In the frame of a slide-in spreader, four identical members join the left and right halves. Each fits between the flat inner faces of 38.1 mm square tubes, 939.8 mm apart.

Two lie between the runners on the vehicle's bed, and one between the front posts. The fourth lies against the underside of the hopper's sloping sheet floor and supports it across the full width. The hopper holds 4,400 N of sand, and in the worst case all of it rests on this fourth member, spread along its length. Salt slush wets the frame. With four in each machine, 800 are made a year.

The member under the floor decides the section for all four. With 4,400 N spread over 940 mm, it bends with 4,400 × 940 / 8 = 517 N m.

A 38.1 mm square tube of S235 with a 3 mm wall has a section modulus of about 4,250 mm³, so the stress is about 120 MPa against a yield of 235 MPa. It sags about 3 mm under that load, which a sheet floor can follow. The tube's flat side gives the floor a broad seat, which a round tube would not.

The other three carry less, but one size means one stock and one saw stop. Both ends are cut square, since the faces they meet are parallel. There are no holes, and powder coating follows once the frame is welded.

CAD program (CadQuery, mm):

```python
"""Cross tube."""

import cadquery as cq

WIDTH = 1016
TUBE, TUBE_WALL, TUBE_RADIUS = 38.1, 3, 5
CROSS_LENGTH = WIDTH - 2 * TUBE

outer = cq.Workplane("XY").rect(TUBE, TUBE).extrude(CROSS_LENGTH).edges("|Z").fillet(TUBE_RADIUS)
inner = (
    cq.Workplane("XY")
    .rect(TUBE - 2 * TUBE_WALL, TUBE - 2 * TUBE_WALL)
    .extrude(CROSS_LENGTH)
    .edges("|Z")
    .fillet(TUBE_RADIUS - TUBE_WALL)
)

result = outer.cut(inner)
```
